- Post on the reversing lever of a grinding machine. Dogs on the moving table push it sideways at each end of the stroke.
- Datum: the front face of bed and table, distances outward.
- Lever: a 10 mm thick plate with its rear face at 102 mm. An 11 mm hole, 93 mm above the lever's pivot, takes the post. The lever swings 15 degrees to each side.
- Dogs: screw ends, 10 mm in diameter, centred 28 mm out and level with the hole. They arrive from left and right at up to 4 m/min.
- Worst load: the lever is at its stop and the table still pushes with 1.5 x 1473 = 2200 N.
- Below: a sheet cover, its top 74 mm above the pivot, reaching 100 mm out. The post must clear it throughout the swing.
- Coolant mist and grinding dust. 120 a year.

The dogs pass close to the table, but the lever swings in front of the valve cover. The post bridges that distance: 28 mm in diameter, from 102 mm back to 16 mm. It covers the whole screw end, which spans 23 to 33 mm, and stays clear of the table.

The load acts 102 - 28 = 74 mm behind the lever. At 2200 N the post tips about the edge of its shoulder, and the M10 stud holds it with 2200 x 74 / 14 = 11.6 kN, or 200 MPa in the thread. On a 20 mm post the same stud would see 280 MPa. A much thicker one would touch the cover: at 15 degrees the axis sinks to 93 x cos 15° = 89.8 mm above the pivot, which leaves 1.8 mm.

Post and stud are turned in one piece from C45. The end that the dogs strike is induction hardened, up to 45 mm out, because they hit the same line at every reversal.

The model, in CadQuery:

```python
"""Striker."""

import cadquery as cq

APRON_D = 100
KNOB_Z = (APRON_D + 2, 128)
STRIKER_D = 28

START = 16

# A shaft along z. Both ends are chamfered.
result = (
    cq.Workplane("XY", origin=(0, 0, START))
    .circle(STRIKER_D / 2)
    .extrude(KNOB_Z[0] - START)
    .faces(">Z")
    .workplane()
    .circle(10 / 2)
    .extrude(24)
    .faces("<Z or >Z")
    .edges()
    .chamfer(1)
)
```
